Two upright plates, inner faces at x = ±75, carry the pivots of a machine's lifting brush deck. Use y rearward from the drive axle and z from the floor.

Each plate holds 12 mm pins at (−80, 330) and (−80, 235) for the deck's links, and at (−76, 95) for the squeegee arm. The deck's actuator, up to 2,200 N, works between the arms on the upper link pin and a cross plate 6.4 thick, whose front face is at y = −338. That plate enters both cheeks between z = 411 and 440; the force acts at z = 435.

Above is a 3 mm shelf, underside z = 502, with slots 30 long at y = −270 and −60. The chassis floor, z 186 to 191, meets the cheek from y = −45 rearward. The raised deck comes back to y = −111 below z = 155. In the cheeks' own plane its brackets reach z = 388 near y = −305. Wet area. 800 pieces a year.

Both ends of the actuator's force meet in this plate, so they cancel there and leave the frame only their moment. Each cheek takes 1,100 N at 105 mm above the upper link pin. The column there is 65 mm wide and 4.8 thick. Less the pin's hole, that gives 1,100 × 105 / 2,740 = 42 MPa, low for S355.

The shape is an upright column with an arm reaching forward under the shelf to the cross plate. The column's front edge stays at y = −100, clear of the raised deck.

The plate is laser-cut in one piece, with the 12.3 mm pin holes in the same cut so that their spacing holds. Two tenons enter the shelf, a slot takes the cross plate, and an open slot slides over the chassis floor. The cheek is thus located in height and length before welding, and is powder coated afterwards.

The part in build123d (millimetres):

```python
"""Link cheek, drawn flat: x here is the brief's y, y is the brief's z, and the thickness runs along z."""

import math
from build123d import *

T3 = 3.04
T5 = 4.76
T6 = 6.35
LINK_Y = -80
ARM_Z = 330
LINK_Z = 235
HORN_Y = -92
HORN_Z = 435
LIFT_Y = -76
LIFT_Z = 95
FLOOR_Z = 191
SHELF_Z = 505
CHASSIS_FRONT = -100
NOTCH_Y = -45
TENON = 30
TENON_PLAY = 0.15
CHEEK_TENONS = (-270, -60)
PIN_D = 12
LUG_H = 25
ACTUATOR_SHUT = 185
DECK_SPARE = 24
ANCHOR_Y = HORN_Y - ACTUATOR_SHUT - DECK_SPARE
ANCHOR_FACE = ANCHOR_Y - LUG_H - T5
HANGER_Y, HANGER_STEP = ANCHOR_FACE - 1, HORN_Z + 5  # the cross plate's rear face, with 1 for a bush's flange between it and the actuator's mount, and the top of its slot


def outline(corners, inset=0.0):
    """A face through corners (u, v) or (u, v, radius), moved inward by inset."""
    spots = [Vector(c[0], c[1]) for c in corners]
    hand = math.copysign(1, sum(a.cross(b).Z for a, b in zip(spots, spots[1:] + spots[:1])))
    ends = []
    for k, corner in enumerate(corners):
        come, go = (spots[k] - spots[k - 1]).normalized(), (spots[(k + 1) % len(spots)] - spots[k]).normalized()
        turn = math.atan2(come.cross(go).Z, come.dot(go))
        left = (Vector(-come.Y - go.Y, come.X + go.X)).normalized()
        tip = spots[k] + left * (hand * inset / math.cos(turn / 2))
        radius = corner[2] - inset * hand * math.copysign(1, turn) if len(corner) > 2 else 0
        back = radius * math.tan(abs(turn) / 2)
        ends.append((tip - come * back, tip + left * math.copysign(radius / math.cos(turn / 2) - radius, turn), tip + go * back) if radius > 0 else (tip,))
    edges = []
    for here, there in zip(ends, ends[1:] + ends[:1]):
        if len(here) == 3:
            edges.append(Edge.make_three_point_arc(*here))
        if (there[0] - here[-1]).length > 1e-4:
            edges.append(Edge.make_line(here[-1], there[0]))
    face = Face(Wire(edges))
    return face if face.normal_at().Z > 0 else -face


def oblong(u0, u1, v0, v1, r=0):
    return [(u0, v0, r), (u1, v0, r), (u1, v1, r), (u0, v1, r)]


def seats_on(plane, spots, up=0, way=1):
    """Seats at spots of a plane, facing along it or against it."""
    return [Plane(plane.from_local_coords((u, v, up)), plane.x_dir, plane.z_dir * way) for u, v in spots]


def slab(plane, corners, t, mode=Mode.ADD):
    """An outline on a plane, t thick."""
    extrude(plane * outline(corners), abs(t), dir=plane.z_dir * math.copysign(1, t), mode=mode)


def cut_out(plane, corners, t):
    slab(plane, corners, t, Mode.SUBTRACT)


def pierce(plane, spots, d, t):
    """Round holes through a sheet that lies on a plane."""
    add([Solid.make_cylinder(d / 2, t + 0.2, seat) for seat in seats_on(plane, spots, -0.1)], mode=Mode.SUBTRACT)


def mortise(plane, u0, u1, v0, v1, t):
    """The slot for a tenon of this section."""
    cut_out(plane, oblong(min(u0, u1) - TENON_PLAY, max(u0, u1) + TENON_PLAY, v0 - TENON_PLAY, v1 + TENON_PLAY), t)


def tenons(ys, length=TENON):
    return [(y - length / 2, y + length / 2) for y in ys]


under = SHELF_Z - T3
with BuildPart() as cheek:
    slab(Plane.XY, [(CHASSIS_FRONT, LIFT_Z - 20, 20), (NOTCH_Y, LIFT_Z - 20, 20), (10, FLOOR_Z - T5 - 12), (10, FLOOR_Z - T5 - 0.2), (NOTCH_Y, FLOOR_Z - T5 - 0.2), (NOTCH_Y, FLOOR_Z), (10, FLOOR_Z), (10, FLOOR_Z + 15),
                    (-35, 330, 60), (-35, 440, 40), (10, under - 12), (10, under), (HANGER_Y - 20, under), (HANGER_Y - 20, 410, 10), (CHASSIS_FRONT, 410, 25)], T5)
    for ends in tenons(CHEEK_TENONS):
        slab(Plane.XY, oblong(*ends, under, SHELF_Z - 0.5), T5)
    mortise(Plane.XY, HANGER_Y - T6, HANGER_Y, 400, HANGER_STEP, T5)
    pierce(Plane.XY, [(LINK_Y, ARM_Z), (LINK_Y, LINK_Z), (LIFT_Y, LIFT_Z)], PIN_D + 0.3, T5)

result = cheek.part
```
